A gear is needed between a planetary reducer and the wheel that lifts a climbing shuttle. There are four per vehicle, so 400 a year.

Datum: the reducer's output face. The flange is 40 mm in diameter and may centre the gear over its last 2 mm. It has four M5 threads, 9 mm deep, on a 31.5 mm circle, and a 5 mm dowel on the same circle, midway between two threads, standing 5 mm proud. The centring must not fight the dowel.

The mating wheel has 30 teeth of module 3, 20 mm wide, with its axis 75 mm away. Its teeth reach from 1.8 mm behind the output face, toward the reducer, to 18.2 mm in front of it. The reducer gives up to 72 N m in either direction. The gear runs at 150 rpm, indoors, without an enclosed oil bath.

The 75 mm centre distance leaves 20 teeth for this gear, a 60 mm pitch circle. At 72 N m the tooth load is 2,400 N, and the root stress 2,400/(20 x 3 x 0.32) = 125 MPa.

It is turned from 42CrMo4, drilled, hobbed and induction hardened at the teeth for wear. The 40 mm centring recess, 2 mm deep, stays soft. It leaves 6 mm of metal below the tooth roots.

The recess alone centres the gear, so the dowel's blind hole is reamed to 5.1 mm. Four 5.5 mm holes take M5 screws of class 10.9. At 9 kN each and a friction of 0.15 they carry 4 x 9,000 x 0.15 x 0.01575 = 85 N m, more than the 72 N m peak. They must, because the dowel has 0.1 mm of play in its hole and stops the gear only after it has slipped. A 16 mm hole runs through the middle.

The part in build123d (millimetres):

```python
"""Drive gear. z = 0 is its end toward the reducer; the reducer's output face lies at z = 2, on the floor of the recess."""

import math
from functools import cache
from build123d import *

PITCH = {3: 0.5, 4: 0.7, 5: 0.8, 6: 1, 8: 1.25}
CORE = {3: 2.5, 4: 3.3, 5: 4.2, 6: 5, 8: 6.8}
CLEAR = {3: 3.4, 4: 4.5, 5: 5.5, 6: 6.6, 8: 9}
LEAD_IN = 0.5
Z = Vector(0, 0, 1)
OUTPUT_D = 40
OUTPUT_PCD = 31.5
OUTPUT_PILOT = 2
DOWEL, DOWEL_AT = 5, (OUTPUT_PCD / 2, 0)                                      # ISO 2338 5 x 10, half in the flange
DOWEL_ROOM = DOWEL + 0.1                                                      # its hole in a hub or gear, which the pilot alone centres
CLIMB_MODULE = 3
GEAR_TEETH = 20
CLIMB_FACE = 20
BACKLASH = 0.15


def spot(point, way=Z, across=None):
    """A place at point whose z looks along way."""
    return Plane(tuple(point), x_dir=across and tuple(across), z_dir=tuple(way)).location


def circle(diameter, first=0):
    """Four points on a bolt circle."""
    return [(diameter / 2 * math.cos(math.radians(a)), diameter / 2 * math.sin(math.radians(a))) for a in range(first, 360, 90)]


BOTH = (-1, 1)


def turned(*profile):
    """A solid of revolution about z from its (radius, z) outline."""
    with BuildPart() as body:
        with BuildSketch(Plane.XZ):
            Polygon(*profile, align=None)
        revolve(axis=Axis.Z)
    return body.part


@cache
def blind(d, depth, core=None):
    """What tap and drill (or drill and reamer) take from a blind hole whose mouth is at z = 0."""
    r, floor = (core or CORE[d]) / 2, depth + (0.1 if core else 2 * PITCH[d])
    return turned((0, 0), (d / 2, 0), (d / 2, -depth), (r, -depth), (r, -floor), (0, -floor - 0.6 * r))


def gear_outline(module, teeth):
    """Involute teeth of 20 degrees, with one tooth on +x."""
    pitch = module * teeth / 2
    base, root, tip = pitch * math.cos(math.radians(20)), pitch - 1.25 * module, pitch + module
    involute = lambda r: math.tan(a := math.acos(min(base / r, 1))) - a
    half = lambda r: (math.pi * module / 2 - BACKLASH) / (2 * pitch) + involute(pitch) - involute(r)
    polar = lambda r, a: (r * math.cos(a), r * math.sin(a))
    low, step = max(base, root), 2 * math.pi / teeth
    radii = [low + (tip - low) * (k / 4) ** 1.5 for k in range(5)]
    edges = []
    for a in (k * step for k in range(teeth)):
        for s in BOTH:
            edges.append(Edge.make_spline([polar(r, a + s * half(r)) for r in radii]))
            if low > root:
                edges.append(Edge.make_line(polar(root, a + s * half(low)), polar(low, a + s * half(low))))
        edges.append(Edge.make_three_point_arc(polar(tip, a - half(tip)), polar(tip, a), polar(tip, a + half(tip))))
        edges.append(Edge.make_three_point_arc(polar(root, a + half(low)), polar(root, a + step / 2), polar(root, a + step - half(low))))
    return Face(Wire.combine(edges)[0])


def dowel_hole():
    """The blind hole for the flange's dowel, in the floor of a centring recess."""
    return blind(DOWEL_ROOM, DOWEL + 0.2, core=DOWEL_ROOM - 0.3).moved(spot((*DOWEL_AT, OUTPUT_PILOT), -Z))


def flange_blank(module, teeth, face):
    tip, pilot = module * (teeth + 2) / 2, OUTPUT_D / 2
    return turned((8, OUTPUT_PILOT), (pilot, OUTPUT_PILOT), (pilot, LEAD_IN), (pilot + LEAD_IN, 0), (tip, 0), (tip, face), (8, face))


module = CLIMB_MODULE
teeth = GEAR_TEETH
face = CLIMB_FACE

with BuildPart() as gear:
    extrude(gear_outline(module, teeth), face, dir=Z)
    add(flange_blank(module, teeth, face), mode=Mode.INTERSECT)
    with Locations(circle(OUTPUT_PCD, 45)):
        Hole(CLEAR[5] / 2, face)
    add(dowel_hole(), mode=Mode.SUBTRACT)

result = gear.part
```
